Three sheet clamps hang on this part's front, and it carries them across a punch press at 80 m/min in oil mist and metal dust. Heights count from the drive screw's axis and lengths from the middle of four guide blocks behind it, at ±81 and ±500 mm, with M8 holes 40 mm square; the nut's bracket has M10 holes at heights 0 and 42, lengths -77 and 13 mm, a rear grease distributor M5 at height 20, lengths 215 and 285 mm, and a cable tray rests on top at 112 mm (M6 at -1040, -380, 280 and 940 mm) with an air distributor (M5 at 600 and 700 mm). The clamps, set anywhere, have a groove 12 mm deep (plus 0.05 mm of play all round) with a flat roof at -16 mm, an M8 set screw, and a 60° undercut from -46 mm; the ends must cover sensors at -1104 and 1204 mm on 4 mm of overrun; 40 a year.

The clamps must slide to any place and then sit tight, so a dovetail runs along the whole front. Only its lower flank slopes. A clamp's set screw pushes down on the flat top, which lifts the clamp against the slope and draws it on to the slide's face.

It is milled from C45 flat bar that is stress-relieved first, since a bar 2.3 m long, cut mostly on one side, would otherwise bow. The plate is 24 mm thick, plus 12 mm of dovetail.

All screw heads on the front lie 1 mm below the face, or the clamps would catch on them. That leaves 15 mm of steel under the blocks' M8 heads and 13 mm under the bracket's M10 heads.

The ends lie 1100 and 1200 mm from the blocks' middle, 4 mm short of each sensor. Tray and distributors screw into tapped holes in the top and back.

CAD program (OpenSCAD, mm):

```openscad
// Clamp slide, in the machine's coordinates: x runs from its front to its back, y along it, z up.
// The drive screw's axis lies at z = 1108, the middle of the guide blocks at y = -1300.

$fn = 96;
eps = 0.01;

SHEET = 2;  // thickness of the cable tray's sheet
RAIL_TOP = 45;
RAIL_HOLES = [40, 40];  // square blocks
BEAM_X = [1455, 1620];
BEAM_GAP = [1042, 1174];
BEAM_MID_Z = (BEAM_GAP[0] + BEAM_GAP[1]) / 2;
X_RAIL_Z = [BEAM_GAP[0] - 15, BEAM_GAP[1] + 15];
SLIDE_BACK = BEAM_X[0] - RAIL_TOP;
SLIDE_X = SLIDE_BACK - 24;
SLIDE_Y = -1300;
SLIDE_ENDS = [-2400, -100];
SLIDE_Z = [996, 1220];
X_BLOCK_SPAN = 1000;
DOVETAIL_Z = [1062, 1092];
DOVETAIL_H = 12;
DOVETAIL_ANGLE = 60;
X_NUT_L = 130;
X_NUT_Y = -1267;

// by screw diameter
CLEARANCE = [[4, 4.5], [5, 5.5], [6, 6.6], [8, 9], [10, 11], [12, 13.5], [16, 17.5], [20, 22]];
PITCH = [[4, 0.7], [5, 0.8], [6, 1], [8, 1.25], [10, 1.5], [12, 1.75], [16, 2], [20, 2.5], [24, 3], [30, 3.5]];
CAP_HEAD = [[4, 7], [5, 8.5], [6, 10], [8, 13], [10, 16], [12, 18], [16, 24], [20, 30], [30, 45]];

CLAMP_DISTRIBUTOR = [SLIDE_X + 16, -650, SLIDE_Z[1] + SHEET];  // in the tray
GREASE_BLOCK = [SLIDE_BACK, SLIDE_Y + 250, BEAM_MID_Z + 20];  // on the slide

// Turns that point the z axis along x.
LEFT = [0, -90, 0];
RIGHT = [0, 90, 0];

function row(count, pitch, middle = 0) =
    [for (k = [0 : count - 1]) middle + pitch * (k - (count - 1) / 2)];

function dovetail(x) = [
    [x, DOVETAIL_Z[1]],
    [x - DOVETAIL_H, DOVETAIL_Z[1]],
    [x - DOVETAIL_H, DOVETAIL_Z[0] - DOVETAIL_H / tan(DOVETAIL_ANGLE)],
    [x, DOVETAIL_Z[0]]
];

// Clearance hole below the head's seat, counterbored by sink above it.
module clear(d, length, sink) {
    translate([0, 0, -length])
        cylinder(d = lookup(d, CLEARANCE), h = length + eps);
    cylinder(r = lookup(d, CAP_HEAD) / 2 + 1, h = sink + eps);
}

// Tapped hole, three pitches deeper than its screw reaches.
module tap(d, length) {
    depth = length + ceil(3.1 * lookup(d, PITCH));
    translate([0, 0, -depth])
        cylinder(d = d, h = depth);
}

module slide() {
    translate([0, SLIDE_ENDS[1], 0])
        rotate([90, 0, 0])
            linear_extrude(height = SLIDE_ENDS[1] - SLIDE_ENDS[0])
                polygon(concat(
                    [[SLIDE_BACK, SLIDE_Z[0]], [SLIDE_BACK, SLIDE_Z[1]], [SLIDE_X, SLIDE_Z[1]]],
                    dovetail(SLIDE_X),
                    [[SLIDE_X, SLIDE_Z[0]]]
                ));
}

module x_block_bolts() {
    for (z = X_RAIL_Z, y = row(2, X_BLOCK_SPAN, SLIDE_Y))
        for (u = row(2, RAIL_HOLES[0]), v = row(2, RAIL_HOLES[1]))
            translate([BEAM_X[0] - RAIL_TOP - 15, y + v, z + u])
                rotate(LEFT)
                    clear(8, 25, sink = 11);
}

module nut_bracket_bolts() {
    for (v = row(2, 90), z = [1108, 1150])
        translate([SLIDE_X + 11, X_NUT_Y - X_NUT_L / 2 + v, z])
            rotate(LEFT)
                clear(10, 35, sink = 11);
}

module tray_bolts() {
    for (y = row(4, 660, SLIDE_Y - 50))
        translate([SLIDE_X + 14, y, SLIDE_Z[1] + SHEET])
            tap(6, 12);
}

module grease_bolts() {
    for (u = row(2, 70))
        translate(GREASE_BLOCK + [20, u, 0])
            rotate(RIGHT)
                tap(5, 30);
}

// the foot plate of the distributor
module unit_bolts() {
    for (u = row(2, 100))
        translate(CLAMP_DISTRIBUTOR + [0, u, 5])
            tap(5, 16);
}

difference() {
    slide();
    x_block_bolts();
    nut_bracket_bolts();
    tray_bolts();
    grease_bolts();
    unit_bolts();
}
```
